Heavy motor currents disturb a drone's compass. Its satellite receiver, which holds the compass, therefore has to stand high above the leads. Design the support.

Heights count from the top of a flat shelf, positions from the shelf's centre line:
- the leads run 34 mm below the shelf, and the receiver's base should be at least 90 mm above them;
- the receiver is a disc 50 mm across and 15 mm high, 45 g, on an adhesive pad;
- the canopy's ceiling is at 87 mm;
- a flight controller, 74 mm wide and 22 mm high, sits on the centre line directly below and stays there;
- two M4 screws at ±55 mm already hold the shelf, and a driver must reach them from above.

Nothing magnetic. Build rate is 300 a year.

Something already stands where a post would go, so the support becomes a bridge over it. Aluminium sheet is non-magnetic, and 2 mm of it carries 45 g easily. It is laser-cut as one strip and bent four times, which needs no tool of its own at this volume.

The top is at 68 mm, so the receiver's base lies 102 mm above the leads and its crown 4 mm under the ceiling. The legs stand 80 mm apart inside, 3 mm clear of the flight controller on each side. The feet turn outward to ±62 mm and lie under the two shelf screws, so no extra fixings are needed. These two screws must be M4 × 10 instead of the shelf's usual M4 × 8: the foot takes up 2 mm, and the longer screw keeps 6 mm of thread in the frame. Each screw head stays about 9 mm from the upright, enough for a driver.

The strip is 36 mm wide. The receiver overhangs it by 7 mm on each side, which does no harm to a pad of that size.

The part in CadQuery (millimetres):

```python
"""Receiver mast. Its feet lie under the two middle screws of the front shelf."""

import cadquery as cq

CLEAR = {3: 3.4, 4: 4.5, 5: 5.5, 6: 6.6}  # ISO 273 medium
SHELF_SCREWS_X = (-110, -55, 55, 110)
SHEET = 2
MAST_H = 68
MAST_W = 36
MAST_HALF = 42
MAST_FOOT = 62


def mirrored(half):
    """A whole outline from its half on +x."""
    return half + [(-x, z) for x, z in reversed(half)]


inner = MAST_HALF - SHEET
outside = mirrored([(MAST_FOOT, SHEET), (MAST_HALF, SHEET), (MAST_HALF, MAST_H)])
inside = mirrored([(MAST_FOOT, 0), (inner, 0), (inner, MAST_H - SHEET)])

mast = cq.Workplane("XZ").polyline(outside + inside[::-1]).close().extrude(MAST_W / 2, both=True)

# outer radii of the bends
mast = (
    mast.edges("|Y and (>Z or <Z)")
    .filter(lambda e: abs(e.Center().x) < MAST_FOOT - 1)
    .fillet(2 * SHEET)
)

# inner radii of the bends
mast = (
    mast.edges("|Y")
    .filter(lambda e: abs(e.Center().x) < MAST_FOOT - 1)
    .filter(lambda e: min(abs(e.Center().z - SHEET), abs(e.Center().z - (MAST_H - SHEET))) < 0.01)
    .fillet(SHEET)
)

# screw holes in the feet
mast = (
    mast.copyWorkplane(cq.Workplane("XY", origin=(0, 0, SHEET)))
    .pushPoints([(x, 0) for x in SHELF_SCREWS_X[1:3]])
    .hole(CLEAR[4], SHEET)
)

result = mast
```
